Above the opening of a bench grinder's wheel guard, an adjustable plate must keep sparks from the user's face and carry the eye shield. It lies on a flat of the guard, 36 mm in front of the wheel's axis, and is held by one M5 screw, 114 mm up from the axis along that flat. The wheel is 20 mm wide and wears from 200 to 170 mm; the plate must stay within 2 mm of it. The guard is 43.5 mm wide over its sides, where bolt heads leave about 30 mm of depth behind the flat. The shield's hinge is 35.5 mm wide and takes an M4 cross bolt, which also squeezes it so that it holds its angle. Two per machine, 100,000 a year.

A single screw would let a flat plate swivel, so this one is a channel. Its sides, 45 mm apart inside, straddle the 43.5 mm guard and keep it straight. It is 1.2 mm S355, made in a progressive die and zinc plated.

The slot is 32 mm long and 6 wide, which gives the 5 mm screw 27 mm of travel. From 1.7 mm off a new wheel the plate can follow 19.5 mm inward, enough for a wheel worn to about 165 mm. The lower edge has a notch, 29 mm wide and 4 deep, so that its corners reach down beside the 20 mm wheel. The sides are 21 mm deep, which stiffens the plate and stays clear of the bolt heads. Above the guard they step inward to ears 35.5 mm apart. These are thin enough for the hinge bolt to draw them against the shield.

The model, in CadQuery:

```python
"""Spark deflector.

Y runs up the guard's flat from the plate's lower edge, which is 91 mm up from the wheel's axis when the wheel is new.
Z = 0 is the face that lies on the flat, and Z points forward, away from the guard.
"""

from math import cos, radians, sin
import cadquery as cq

CLEAR_M4 = 4.5
DEFLECTOR_W, DEFLECTOR_H, DEFLECTOR_SIDE, DEFLECTOR_T = 45, 53, 21, 1.2
DEFLECTOR_NOTCH, DEFLECTOR_SLOT, DEFLECTOR_SLOT_W, SIDE_CUT = (29, 4, 2), (13, 45), 6, 8
HINGE, EAR_R, EAR_GAP, JOGGLE_Y, JOGGLE_ANGLE = (72.5, -9.5), 6, 35.5, 56, 35


def polar(radius, angle):
    return radius * cos(radians(angle)), radius * sin(radians(angle))


def on_bend(centre, radius, angle):
    """Point on a bend; a negative radius is on the far side of its centre."""
    x, y = polar(radius, angle)
    return centre[0] + x, centre[1] + y


JOGGLE_ARC = polar(1.5 * DEFLECTOR_T, JOGGLE_ANGLE)
JOGGLE_L = ((DEFLECTOR_W - EAR_GAP) / 2 - 2 * (1.5 * DEFLECTOR_T - JOGGLE_ARC[0])) / sin(radians(JOGGLE_ANGLE))


def deflector_side():
    """Side flange and its ear, from its outline: along the deflector, and depth behind the web."""
    y, z = HINGE
    return (
        cq.Workplane("YZ")
        .moveTo(0, -DEFLECTOR_T)
        .lineTo(0, -4)
        .lineTo(SIDE_CUT, -DEFLECTOR_SIDE)
        .lineTo(DEFLECTOR_H, -DEFLECTOR_SIDE)
        .lineTo(y, z - EAR_R)
        .threePointArc((y + EAR_R, z), (y, z + EAR_R))
        .lineTo(DEFLECTOR_H, z + EAR_R)
        .lineTo(DEFLECTOR_H, -DEFLECTOR_T)
        .close()
        .moveTo(y, z)
        .circle(CLEAR_M4 / 2)
        .extrude(DEFLECTOR_W)
    )


t, half = DEFLECTOR_T, DEFLECTOR_W / 2

# Centres of the two joggle bends, and the end of the ear's sheet
bend_1 = (half - t, JOGGLE_Y)
bend_2 = (EAR_GAP / 2 + 2 * t, JOGGLE_Y + 2 * JOGGLE_ARC[1] + JOGGLE_L * cos(radians(JOGGLE_ANGLE)))
ear_end = bend_2[1] + 20

flange = (
    cq.Workplane("XY")
    .moveTo(half, 0)
    .lineTo(half, JOGGLE_Y)
    .threePointArc(on_bend(bend_1, t, JOGGLE_ANGLE / 2), on_bend(bend_1, t, JOGGLE_ANGLE))
    .lineTo(*on_bend(bend_2, -2 * t, JOGGLE_ANGLE))
    .threePointArc(on_bend(bend_2, -2 * t, JOGGLE_ANGLE / 2), on_bend(bend_2, -2 * t, 0))
    .lineTo(EAR_GAP / 2, ear_end)
    .lineTo(EAR_GAP / 2 + t, ear_end)
    .lineTo(*on_bend(bend_2, -t, 0))
    .threePointArc(on_bend(bend_2, -t, JOGGLE_ANGLE / 2), on_bend(bend_2, -t, JOGGLE_ANGLE))
    .lineTo(*on_bend(bend_1, 2 * t, JOGGLE_ANGLE))
    .threePointArc(on_bend(bend_1, 2 * t, JOGGLE_ANGLE / 2), on_bend(bend_1, 2 * t, 0))
    .lineTo(half + t, 0)
    .close()
    .extrude(-DEFLECTOR_SIDE)
    .intersect(deflector_side())
)

# Half of the web, with its bend into the flange
web_bend = (half - t, -t)
web = (
    cq.Workplane("XZ")
    .moveTo(0, 0)
    .lineTo(half - t, 0)
    .threePointArc(on_bend(web_bend, t, 45), (half, -t))
    .lineTo(half + t, -t)
    .threePointArc(on_bend(web_bend, 2 * t, 45), (half - t, t))
    .lineTo(0, t)
    .close()
    .extrude(-DEFLECTOR_H)
)

notch = (
    cq.Workplane("XY")
    .rect(DEFLECTOR_NOTCH[0], 2 * DEFLECTOR_NOTCH[1])
    .extrude(t)
    .edges("|Z")
    .fillet(DEFLECTOR_NOTCH[2])
)
slot = (
    cq.Workplane("XY")
    .center(0, sum(DEFLECTOR_SLOT) / 2)
    .slot2D(DEFLECTOR_SLOT[1] - DEFLECTOR_SLOT[0], DEFLECTOR_SLOT_W, 90)
    .extrude(t)
)

result = web.union(flange).mirror("YZ", union=True).cut(notch).cut(slot)
```
